In a robot's wrist joint, an encoder body 26 mm across rides on a central tube and must be kept from turning by a thin flat flexure, 45 mm across; this piece holds the flexure still and also anchors three wires. Heights count from the tops of three M3 posts, which stand at a radius of 26 mm at 30°, 150° and 270°. The encoder's upper face, where the flexure lies, is at 2 mm, and the flexure's two fixed M2 screws, 3 mm long, are at a radius of 16.7 mm, at 0° and 180°. The wires, 1.7 mm thick, rise past the flexure's edge at 210° and are held there by a 2.5 mm wide cable tie, beyond which they twist by up to 270° as the joint turns. Forces are those of the wires and of a small bearing's drag. Yearly number: 1,500.

The encoder's reading is only as steady as this piece, so I make it one flat plate on three posts, with the wire anchor bent up from the same sheet. It is laser cut from 2 mm stainless 304, which puts its upper face level with the encoder's; the flexure then lies flat across both.

The ring is 39 mm outside and 28 mm inside, 1 mm clear of the encoder all round. Three 7 mm arms reach the posts. Each has a short slot near its root. The two M2 threads go through the full 2 mm.

The tongue stands at 210°, midway between two arms. Its bend starts at a radius of 23 mm, just outside the flexure, with an inner radius of one thickness. It is 7 mm wide and rises to 9 mm, with a 10 mm wide head over the top 2 mm. The tie sits below that head and can't slip off when the wires twist. But the wires bend over the tongue's top into the central tube, and edges left square from the laser would chafe the insulation at each turn of the joint. So the head's top and side edges are rounded to 0.5 mm on both faces, before the tongue is bent. Below the head the three wires, 5.1 mm wide side by side, lie within the tongue's 7 mm and touch no edge.

The part in OpenSCAD (millimetres):

```openscad
// Small encoder bracket.

$fn = 96;
eps = 0.01;

POST_ANGLES = [30, 150, 270];
BRACKET = 2;

// the bus wires are tied to the tongue, and bend over its rounded head
tongue_angle = 210;
tongue_width = 7;
tongue_head = 10;
tongue_chin = 7;
tongue_top = 9;
tongue_corner = 1;
tongue_edge = 0.5;

pillar_r = 26;
encoder_d = 26;
arm = 7;
arm_slot = [18.2, 20.8, 2.4];  // from, to, width
clearance = 3.4;
flexure_screw = 2;

ring = encoder_d / 2 + 6.5;
flexure_r = encoder_d / 2 + 9.5;
reach = flexure_r + 0.5;  // where the tongue's bend begins; its inner radius is one thickness


// A slot along x, between the centres of its ends.
module slot(from, to, width) {
    hull()
        for (x = [from, to])
            translate([x, 0]) circle(d = width);
}

// The bracket's flat part, up to the tongue's bend.
module bracket_outline() {
    difference() {
        offset(r = -2) offset(delta = 2) {
            circle(ring);
            for (a = POST_ANGLES)
                rotate(a) slot(0, pillar_r, arm);
            rotate(tongue_angle)
                translate([0, -tongue_width / 2]) square([reach, tongue_width]);
        }
        circle(encoder_d / 2 + 1);
        for (a = POST_ANGLES)
            rotate(a) {
                slot(arm_slot[0], arm_slot[1], arm_slot[2]);
                translate([pillar_r, 0]) circle(d = clearance);
            }
    }
}

// The tongue's bend and neck, from the side.
module neck_profile() {
    step = 3.75;
    polygon(concat(
        [[-eps, 0]],
        [for (a = [0 : step : 90]) [2 * BRACKET * sin(a), 2 * BRACKET * (1 - cos(a))]],
        [[2 * BRACKET, tongue_chin + eps], [BRACKET, tongue_chin + eps]],
        [for (a = [90 : -step : 0]) [BRACKET * sin(a), 2 * BRACKET - BRACKET * cos(a)]],
        [[-eps, BRACKET]]
    ));
}

// A disc as thick as the tongue, with rounded edges.
module head_corner() {
    rotate_extrude()
        intersection() {
            offset(r = tongue_edge)
                square([2 * (tongue_corner - tongue_edge), BRACKET - 2 * tongue_edge], center = true);
            translate([0, -BRACKET]) square([2 * tongue_corner, 2 * BRACKET]);
        }
}

// The tongue's head; x is the height over the bracket's underside.
module head() {
    intersection() {
        // the head's top and side edges are rounded, on both faces of the tongue
        hull()
            for (x = [tongue_chin - tongue_corner, tongue_top - tongue_corner], side = [-1, 1])
                translate([x, side * (tongue_head / 2 - tongue_corner), BRACKET / 2])
                    head_corner();
        translate([tongue_chin, -tongue_head, -eps])
            cube([tongue_top, 2 * tongue_head, BRACKET + 2 * eps]);
    }
}

module tongue() {
    rotate([90, 0, 0])
        linear_extrude(tongue_width, center = true) neck_profile();
    translate([2 * BRACKET, 0, 0]) rotate([0, -90, 0]) head();
}

difference() {
    union() {
        linear_extrude(BRACKET) bracket_outline();
        rotate(tongue_angle) translate([reach, 0, 0]) tongue();
    }
    // the two screws in the bracket
    for (a = [0, 180])
        rotate(a) translate([encoder_d / 2 + 3.7, 0, -eps])
            cylinder(d = flexure_screw, h = BRACKET + 2 * eps);
}
```
